To set its height by hand, a 0.21 kg laser module slides 30 mm up and down on an engraver's carriage, and this piece joins the module's back, 40 mm wide and 64 mm high with M3 threads at ±15.5 mm from the centre line, 8 and 46 mm above its lower edge, to a block with a 60 degree dovetail groove 18.5 mm wide at the mouth and 6 mm deep. An M4 screw with a 4 mm tip comes in from the right, 3.2 mm behind the block's face and 14 mm above the module's lower edge when the module is fully up; it clamps the slide and, when merely loosened, must not let the module fall. A cable plug 9.8 mm wide sticks out of the module's back 50.5 mm up and is fitted from behind. Build 3,000 a year.

Plate and dovetail tongue are one constant section, so I extrude them together in 6063 and saw off 64 mm, the module's height. The plate is 2.5 mm thick. The tongue is 6.5 mm high for a 6 mm groove, so it seats on the groove's floor and the faces stay 0.5 mm apart. The screw pushes it against the left flank.

The screw's tip runs in a closed slot milled into the right flank, 34 mm long. Less the 4 mm tip, that gives the 30 mm of travel, and the slot's ends catch the module when the screw is only loosened.

A notch 12 mm wide and 18 mm deep from the top clears the plug. Countersunk screws hold the plate, because other heads would foul the block. The tongue's outer corners are rounded to 0.6 mm, which lets the screw heads pass by 0.1 mm. Black anodising finishes it.

The part in build123d (millimetres):

```python
"""Slide plate."""

import math
from build123d import *

RAIL_R, DIE_R = 1, 0.4  # outer corners, and most other rounded corners of an extrusion
M3_CLEAR = 3.4
BLOCK_T = 11.5
DOVETAIL_W = 18
DOVETAIL_DEPTH = 6
DOVETAIL_ANGLE = 60
THUMB_Z = 68
THUMB_Y = 3.2
SLIDE_T, SLIDE_GAP = 2.5, 0.5
SLIDE_SCREWS = [(x, z) for x in (-15.5, 15.5) for z in (8, 46)]
SLIDE_FLAT, SLIDE_SLOT_W = 8.5, 6.4  # floor and width of the slot for the thumb screw's tip
SLIDE_NOTCH = (12, 18, 2.5)  # for the laser's plug: width, depth, corner
LIFT = 30
BODY_S = 40
BODY_L = 64
BODY_Z = 54


def both(half):
    """An outline from its right half."""
    return [*half, *[(-p[0], *p[1:]) for p in reversed(half)]]


def outline(corners):
    """A face from corners (x, y) or (x, y, radius)."""
    with BuildSketch() as sketch:
        Polygon(*[c[:2] for c in corners], align=None)
        for r in sorted({c[2] for c in corners if len(c) > 2}):
            spots = [Vector(c[:2]) for c in corners if c[2:] == (r,)]
            fillet([v for v in sketch.vertices() if any((Vector(v) - s).length < 1e-6 for s in spots)], r)
    face = sketch.face()
    return face if face.normal_at().Z > 0 else -face


FLARE = 1 / math.tan(math.radians(DOVETAIL_ANGLE))


def slide_section():
    """The face against the laser's body is y = 0."""
    root, high = DOVETAIL_W / 2 - SLIDE_GAP * FLARE, SLIDE_GAP + DOVETAIL_DEPTH
    return outline(both([(BODY_S / 2, 0, DIE_R), (BODY_S / 2, SLIDE_T, RAIL_R), (root, SLIDE_T, DIE_R), (root + high * FLARE, SLIDE_T + high, 0.6)]))


SLIDE_SLOT_AT = (SLIDE_T + SLIDE_GAP + THUMB_Y, THUMB_Z - BODY_Z + LIFT / 2)
SLIDE_SLOT_L = LIFT + 4  # the M4 tip meets its ends
CSK_D = 6.72  # ISO 10642 M3

wide, deep, r = SLIDE_NOTCH
with BuildPart() as plate:
    extrude(slide_section(), amount=BODY_L)
    with BuildSketch(Plane.YZ.offset(SLIDE_FLAT)), Locations(SLIDE_SLOT_AT):
        SlotOverall(SLIDE_SLOT_L, SLIDE_SLOT_W, rotation=90)
    extrude(amount=BODY_S / 2, mode=Mode.SUBTRACT)
    with BuildSketch(Plane.XZ), Locations((0, BODY_L)):
        RectangleRounded(wide, 2 * deep, r)
    extrude(amount=-BLOCK_T, mode=Mode.SUBTRACT)
    with Locations(*[Location((x, SLIDE_T, z), (-90, 0, 0)) for x, z in SLIDE_SCREWS]):
        CounterSinkHole(M3_CLEAR / 2, CSK_D / 2, SLIDE_T, 90)

result = plate.part
```
